This part keeps a helicopter's engine pinion in mesh with the main gear on the mast. Datum: the pinion axis at the block's lower face; x toward the mast, z up.

- The mast axis is at x = 51. The gears mesh 9.5 mm below the datum and push the shafts sideways and apart with 260 N.
- Pinion bearing: 8 x 16 x 5, at z = 0 to 5. Starter shaft bearing: 5 x 11 x 5, at z = 11 to 16, same axis.
- Mast bearing: 15 x 24 x 5, at z = 0 to 5.
- Above it on the mast turn a 24 mm hub from z = 7.5, a bolt sweeping a radius of 14.5 at z = 12, and an 82 mm disc from z = 18.5.
- Laminate side plates lie at y = ±16, with M3 screw holes at x = −9.6, 9.6 and 74.5, z = 8.
- Two a year.

Laminate plates would give under 260 N and let the teeth separate, so one piece of aluminium must hold both axes. I mill it from 6061 bar and bore the pinion's and mast's lower seats in one set-up, which fixes the 51 mm between them.

Over the pinion the block is 16 mm high, for two bearings with a 9 mm bore between. Toward the mast it drops to a bridge 6.5 mm thick: 5 for the bearing and 1.5 for the lip that stops it. That leaves 1 mm under the turning hub. Beyond the mast it rises again to a post, whose inner face is 18 mm from the mast axis, 3.5 clear of the bolt.

Three M3 holes are tapped into each side, 10 mm deep. At z = 8 the pinion-end pair lies between the two bearing seats, where the bore is smallest.

The pinion bearing's inner ring is over 10 mm across and turns with the pinion. A plain shoulder above it, closing in to the 9 mm bore, would overlap that ring by over 0.5 mm all round and rub. So the shoulder has a relief 13 mm in diameter and 0.5 mm deep, from z = 5 to 5.5, and stops the outer ring alone.

The model, in CadQuery:

```python
"""Pinion block."""

import cadquery as cq

SEAT = 0.01
UPPER_Y = 16
MODULE = 1
PINION_TEETH = 11
GEAR_TEETH = 91
ENGINE_X = -MODULE * (PINION_TEETH + GEAR_TEETH) / 2
PINION_SCREW_X = 9.6
BRIDGE_T, BRIDGE_POST, BRIDGE_SCREW_X = 6.5, (18, 29), 23.5
SIDES = (-1, 1)

PINION_SCREWS = [(s * PINION_SCREW_X, 8) for s in SIDES] + [(BRIDGE_SCREW_X - ENGINE_X, 8)]


def bore(x, d, start, end):
    """A vertical cylinder on the centre line, from start to end."""
    return cq.Workplane("XY", origin=(x, 0, start)).circle(d / 2).extrude(end - start)


mast, (post, end) = -ENGINE_X, (x - ENGINE_X for x in BRIDGE_POST)

piece = (
    cq.Workplane("XY", origin=(-13, -UPPER_Y, 0))
    .box(end + 13, 2 * UPPER_Y, 16, centered=False)
    .edges("|Z")
    .fillet(1)
)
piece = piece.cut(
    cq.Workplane("XY", origin=(13, -UPPER_Y, BRIDGE_T))
    .box(post - 13, 2 * UPPER_Y, 16 - BRIDGE_T, centered=False)
)

piece = (
    piece
    .cut(bore(0, 16 - SEAT, 0, 5))
    .cut(bore(0, 13, 0, 5.5))  # relief: the shoulder stops the outer ring alone
    .cut(bore(0, 11 - SEAT, 11, 16))
    .cut(bore(0, 9, 0, 16))
    .cut(bore(mast, 24 - SEAT, 0, 5))
    .cut(bore(mast, 21, 0, BRIDGE_T))
)

for s in SIDES:
    side_taps = (
        cq.Workplane("XZ", origin=(0, s * UPPER_Y, 0))
        .pushPoints(PINION_SCREWS)
        .circle(3 / 2)
        .extrude(s * 10)
    )
    piece = piece.cut(side_taps)

result = piece
```
